A robot vacuum's wheel has an ABS hub on a steel axle with a small square end. At stall the axle gives 1.3 N·m, and the square alone would press too hard on the plastic. This piece passes the torque from one to the other.

- Axle: 4.4 mm square, milled on a 5.96 mm round. The piece lies against the shoulders where the square ends, and an axle screw clamps the hub onto it.
- It may use 2.5 mm of the square's length; the hub needs the rest.
- Hub: has room for a piece up to 20 mm across and can be moulded to its outline.
- It must drop over the square every time, without fitting.
- Indoor air, damp floors at times; 200,000 a year.

A flat steel plate does the job, and at 200,000 a year it is blanked from strip in one stroke. I make it 14 mm square and 2 mm thick, with 2 mm corners.

Each side then has 5 mm of straight edge on either side of its middle. I allow 0.55 mm of the thickness for a lead-in on the hub. With pressure growing toward the corners, 1,300 N·mm then gives a peak of 1,300 / (4 x 1.45 x 25 / 3) = 27 MPa on the hub, about two thirds of what ABS stands.

The hole is 4.56 mm square, 0.16 mm over the axle, so a plated plate always goes on. The clamped joint takes out the end play, but the axle can turn about 2° in the hole before the steel drives. Between hole and edge 4.7 mm of steel remains, more than twice the thickness, so it punches cleanly. DC01 is strong enough and cheap, and zinc plating guards it against damp.

CAD program (CadQuery, mm):

```python
"""Fixing plate."""

import cadquery as cq

SQUARE = 4.4
SQUARE_CORNER_R = 0.3
PLATE_WIDTH = 14
PLATE_THICKNESS = 2
PLATE_CORNER_R = 2
PLATE_PLAY = 0.16


def square_hole(play):
    """The hole for the shaft's square end."""
    return (
        cq.Workplane("XY")
        .rect(SQUARE + play, SQUARE + play)
        .extrude(PLATE_THICKNESS)
        .edges("|Z")
        .fillet(SQUARE_CORNER_R)
    )


def make_fixing_plate():
    return (
        cq.Workplane("XY")
        .rect(PLATE_WIDTH, PLATE_WIDTH)
        .extrude(PLATE_THICKNESS)
        .edges("|Z")
        .fillet(PLATE_CORNER_R)
        .cut(square_hole(PLATE_PLAY))
    )


result = make_fixing_plate()
```
